Cools one motor controller inside an aircraft's motor mount, and closes that side of the mount against spray. Datum: the point where rotor axis (z) and arm axis (x) cross; y points sideways.

- Two motor plates, inner faces at z = ±41 mm, clamp it. One M4 screw comes through the upper plate at x 36, y 89, and one through the lower at x −36, y 89.
- Air passes down through openings in both plates, from y = 68 out to a radius of 101 mm. Bridges 12 mm wide cross them at x = ±36 and carry the M4 screws.
- End cheeks stand at x = ±92; foam tape 2 mm thick seals to them.
- Controller board: 156 mm along x, 76 mm along z, its back at y = 63.5 behind a 0.5 mm thermal pad. Four M3 screws at x ±36, z ±32. Solder pins stand 2 mm proud at |x| 43 to 59 and beyond 64.
- Heat: plan for 60 W, in slow air at up to 40 °C; board seat below 100 °C.
- 240 a year.

Everything the part needs runs straight along z, so one extruded section does it: 6063-T6, cut 82 mm long to fill the gap between the plates.

A land 84 mm wide takes the board's heat. Beside it the section steps back 2 mm, which with the pad leaves 2.5 mm for the solder pins. A 2 mm rib at x = ±61.5 props the board near each end.

Seven fins, 1.85 mm thick at 18 mm pitch, stand inside an outer wall of 103 mm radius: five in the air openings, and the two at x = ±36 behind the plates' bridges. Fins, base and wall give about 0.052 m² in the duct. At an assumed 25 W/m²K, 60 W raises it some 46 K, to about 86 °C. If the surfaces behind the bridges gave off nothing, about 0.041 m² would be left and the seat would come to some 99 °C, with no margin; that has to be measured.

The fins at x = ±36 swell to 7 mm where the M3 and M4 threads enter, so no separate bosses are needed. Curved wings run on to x = ±90.6 and squeeze the foam tape from 2 to 1.4 mm.

The part in FreeCAD (millimetres):

```python
"""Heat sink. The black band of the mount: the rotors' wash runs down between its fins. Its wings reach the cheeks and shut the controllers' room; its ends are milled to length and bedded in sealant."""

import math
import FreeCAD as App
import Part
from FreeCAD import Vector

MOUNT_HALF = 92
PLATE_Z = 41
VENT_Y = 68
SINK_Y, SINK_BASE, SINK_LAND, SINK_R, SINK_WALL, SINK_RIB, FIN_T, FIN_PITCH, FINS, SINK_SCREW_Y = 64, 2, 42, 103, 1.9, 7, 1.85, 18, 7, 89
SINK_BEAD = 1.5  # a rib shows outside at each fin
SINK_THREADS, SINK_BOSS_Y, SINK_PROP = {3: 8, 4: 10}, 75, (61.5, 2)  # two fins swell where screws enter them; a rib props the board beside its terminals
WING_END = MOUNT_HALF - 1.4
ESC_HOLES = (72, 64)
COARSE = {3: 0.5, 4: 0.7, 5: 0.8, 6: 1, 8: 1.25}


def grid(long, wide):
    return [(a * long / 2, b * wide / 2) for a in (-1, 1) for b in (-1, 1)]


def slab(x, y, width, height):
    """A box of the sink's full length, centred on x, from y up."""
    return Part.makeBox(width, height, 2 * PLATE_Z, Vector(x - width / 2, y, -PLATE_Z))


def rod(radius, x=0, y=0):
    """A cylinder of the sink's full length."""
    return Part.makeCylinder(radius, 2 * PLATE_Z, Vector(x, y, -PLATE_Z))


def drilled_depth(d, depth):
    return depth + 3 * COARSE[d]


def blind_thread(d, depth):
    """What a tap drill and a tap take out, from z = 0 down."""
    core, bottom = (d - COARSE[d]) / 2, -drilled_depth(d, depth)
    tapped = Part.makeCylinder(d / 2, depth, Vector(0, 0, -depth))
    drilled = Part.makeCylinder(core, -bottom, Vector(0, 0, bottom))
    tip = Part.makeCone(0, core, 0.6 * core, Vector(0, 0, bottom - 0.6 * core))
    return tapped.multiFuse([drilled, tip]).removeSplitter()


SINK_SCREWS = [(way * ESC_HOLES[0] / 2, way * SINK_SCREW_Y) for way in (1, -1)]
FIN_XS = [FIN_PITCH * (k - FINS // 2) for k in range(FINS)]


def sink_air():
    """The channels between the fins, their corners rounded."""
    air = rod(SINK_R - SINK_WALL).common(slab(0, VENT_Y, 2 * SINK_R, SINK_R))
    ribs = [slab(x, 0, FIN_T, 2 * SINK_R) for x in FIN_XS]
    for x, _ in SINK_SCREWS:
        ribs.append(slab(x, SINK_BOSS_Y - SINK_R, SINK_RIB, SINK_R))
        ribs.append(slab(x, SINK_SCREW_Y - SINK_RIB / 2, SINK_RIB, SINK_R))
    for rib in ribs:
        air = air.cut(rib)
    air = air.removeSplitter()
    return [s.makeFillet(1, [e for e in s.Edges if e.BoundBox.ZLength > PLATE_Z]) for s in air.Solids]


def sink_body():
    wings = rod(SINK_R).cut(rod(SINK_R - SINK_WALL))
    wings = wings.common(slab(0, 0, 2 * WING_END, VENT_Y))
    body = rod(SINK_R).common(slab(0, VENT_Y - SINK_BASE, 2 * SINK_R, SINK_R))
    parts = [slab(0, SINK_Y, 2 * SINK_LAND, VENT_Y - SINK_Y)]
    parts += [slab(x, SINK_Y, SINK_PROP[1], VENT_Y - SINK_Y) for x in (-SINK_PROP[0], SINK_PROP[0])]
    parts.append(wings)
    parts += [rod(SINK_BEAD, x, math.sqrt(SINK_R**2 - x * x)) for x in FIN_XS]
    body = body.multiFuse(parts).removeSplitter()
    for channel in sink_air():
        body = body.cut(channel)
    return body.removeSplitter()


SINK_HOLES = [(3, (x, SINK_Y, z), (0, -1, 0)) for x, z in grid(*ESC_HOLES)] + [(4, (x, SINK_SCREW_Y, math.copysign(PLATE_Z, x)), (0, 0, math.copysign(1, x))) for x, _ in SINK_SCREWS]

result = sink_body()
for d, at, out in SINK_HOLES:
    thread = blind_thread(d, SINK_THREADS[d])
    thread.Placement = App.Placement(Vector(*at), App.Rotation(Vector(0, 0, 1), Vector(*out)))
    result = result.cut(thread)

Part.show(result)
```
